- Holds the guide of a suction cup's plunger beside a swivel head, and lets the fitter tilt it.
- Datum: the swivel's centre. The head is 25 mm thick along y and grips a 28.5 mm ball in a band 17 mm wide, which flares to 26 mm at the head's faces. Under the ball it reaches 30.5 mm down from the datum, and it reaches 27 mm outward.
- Tilt needed: 20° up and down, or 20° to either side, with no contact.
- Plunger guide: vertical, M18 x 1 outside, its axis at y = 47. It is free from z = 2 down to z = -39, and is held by two nuts, 5 mm thick and 22 mm across flats, that need a spanner.
- The guide needs 5 mm of adjustment down and 10 mm up.
- Load: 700 N down on the guide's axis.
- 800 a year.

A loose ball on a screwed stem could turn off under load, so ball, stem and block are one piece. The block is milled from bar with a stub left on it, and ball and stem are turned from the stub.

The stem is the weakest section. At 14 mm, and 34 mm from the plunger, it sees 700 × 34 = 24 Nm on 269 mm³, or 88 MPa, easy for 7075-T6. A thicker stem would meet the flared seat sooner; this one, with a 1.5 mm fillet at its root, tilts 20°.

An upright 9 mm thick starts at y = 21, far enough out to clear the head in that tilt. From it a 12 mm plate runs out between z = -10 and -22, which leaves the guide 7 mm of travel down and 12 mm up. Its hole is 18.5 mm, so the thread passes freely. The nuts' corners reach 12.7 mm from the axis and the upright is at 17 mm, so they can turn. Two 5 mm cross holes run through the plate.

The part in FreeCAD (millimetres):

```python
"""Ball holder. Origin at the ball's centre, the stem along y."""

import math
import FreeCAD as App
import Part
from FreeCAD import Vector

LEAD_IN = 0.3  # chamfer on hole mouths
BALL_D = 28.5
BALL_FLAT = 13.5
STEM_D = 14
HOLDER_W, HOLDER_T, HOLDER_TOP, HOLDER_END = 34, 12, -10, 70
UPRIGHT_Y, UPRIGHT_T, UPRIGHT_R, UPRIGHT_SHOULDER, HEEL_R, STEM_FILLET = 21, 9, 11, -5, 10, 1.5
PLUNGER_AT, HOLDER_HOLE_D, STEP_FILLET = 47, 18.5, 2
CROSS_HOLE_D, CROSS_HOLE_AT = 5, 17  # to each side of the plunger


def polar(radius, angle):
    return radius * math.cos(math.radians(angle)), radius * math.sin(math.radians(angle))


CROSS_HOLES = [(PLUNGER_AT + side * CROSS_HOLE_AT, HOLDER_TOP - HOLDER_T / 2) for side in (-1, 1)]


def tangent_point(point, centre, radius, side):
    """Where a line from the point touches the circle; side 1 passes it on the left."""
    dx, dy = point[0] - centre[0], point[1] - centre[1]
    x, y = polar(radius, math.degrees(math.atan2(dy, dx) - side * math.acos(radius / math.hypot(dx, dy))))
    return centre[0] + x, centre[1] + y


def edges_at(shape, point):
    """The edges centred on the point."""
    return [e for e in shape.Edges if e.CenterOfMass.distanceToPoint(point) < 0.01]


def half_section(*points):
    """A closed outline of (diameter, z) points, to be revolved about z."""
    corners = [Vector(d / 2, 0, z) for d, z in points]
    return Part.Face(Part.makePolygon(corners + corners[:1]))


def through(d, length, mouth):
    """What a hole from z = 0 to -length takes away, with both mouths chamfered."""
    section = half_section((0, 0), (d + 2 * mouth, 0), (d, -mouth), (d, mouth - length), (d + 2 * mouth, -length), (0, -length))
    return section.revolve(Vector(0, 0, 0), Vector(0, 0, 1), 360)


def holder_gable():
    """The holder seen along the stem."""
    shoulder, bottom = (HOLDER_W / 2, UPRIGHT_SHOULDER), HOLDER_TOP - HOLDER_T
    x, z = tangent_point(shoulder, (0, 0), UPRIGHT_R, -1)
    corners = [(-x, z), (-shoulder[0], shoulder[1]), (-shoulder[0], bottom), (shoulder[0], bottom), shoulder, (x, z)]
    points = [Vector(px, HOLDER_END, pz) for px, pz in corners]
    top = Part.Arc(points[-1], Vector(0, HOLDER_END, UPRIGHT_R), points[0]).toShape()
    return Part.Face(Part.Wire(Part.makePolygon(points).Edges + [top]))


def ball_section():
    """Half of the ball and its stem, to be revolved about y."""
    flat = math.sqrt((BALL_D / 2) ** 2 - BALL_FLAT ** 2)
    # centres of the fillets at the two ends of the stem
    x = STEM_D / 2 + STEM_FILLET
    root = Vector(x, math.sqrt((BALL_D / 2 + STEM_FILLET) ** 2 - x ** 2), 0)
    foot = Vector(x, UPRIGHT_Y - STEM_FILLET, 0)

    start = Vector(flat, -BALL_FLAT, 0)
    ball_end = root * (BALL_D / 2 / root.Length)
    stem_start = Vector(STEM_D / 2, root.y, 0)
    stem_end = Vector(STEM_D / 2, foot.y, 0)
    foot_end = Vector(x, UPRIGHT_Y, 0)
    root_middle = root + Vector(*polar(STEM_FILLET, 180 + math.degrees(math.atan2(root.y, root.x)) / 2), 0)
    foot_middle = foot + Vector(*polar(STEM_FILLET, 135), 0)

    edges = [
        Part.Arc(start, Vector(BALL_D / 2, 0, 0), ball_end).toShape(),
        Part.Arc(ball_end, root_middle, stem_start).toShape(),
        Part.LineSegment(stem_start, stem_end).toShape(),
        Part.Arc(stem_end, foot_middle, foot_end).toShape(),
    ]
    edges += Part.makePolygon([
        foot_end,
        Vector(UPRIGHT_R - 1, UPRIGHT_Y, 0),
        Vector(UPRIGHT_R - 1, UPRIGHT_Y + 1, 0),
        Vector(0, UPRIGHT_Y + 1, 0),
        Vector(0, -BALL_FLAT, 0),
        start,
    ]).Edges
    return Part.Face(Part.Wire(edges))


holder = holder_gable().extrude(Vector(0, UPRIGHT_Y - HOLDER_END, 0))
holder = holder.cut(Part.makeBox(2 * HOLDER_W, HOLDER_END, HOLDER_W, Vector(-HOLDER_W, UPRIGHT_Y + UPRIGHT_T, HOLDER_TOP)))
holder = holder.makeFillet(HEEL_R, edges_at(holder, Vector(0, UPRIGHT_Y, HOLDER_TOP - HOLDER_T)))
holder = holder.makeFillet(STEP_FILLET, edges_at(holder, Vector(0, UPRIGHT_Y + UPRIGHT_T, HOLDER_TOP)))
for y, z in CROSS_HOLES:
    holder = holder.cut(Part.makeCylinder(CROSS_HOLE_D / 2, HOLDER_W + 2, Vector(-HOLDER_W / 2 - 1, y, z), Vector(1, 0, 0)))

ball = ball_section().revolve(Vector(0, 0, 0), Vector(0, 1, 0), 360)
holder = holder.fuse(ball).removeSplitter()

hole = through(HOLDER_HOLE_D, HOLDER_T, LEAD_IN)
holder = holder.cut(hole.translated(Vector(0, PLUNGER_AT, HOLDER_TOP)))

result = holder
Part.show(result)
```
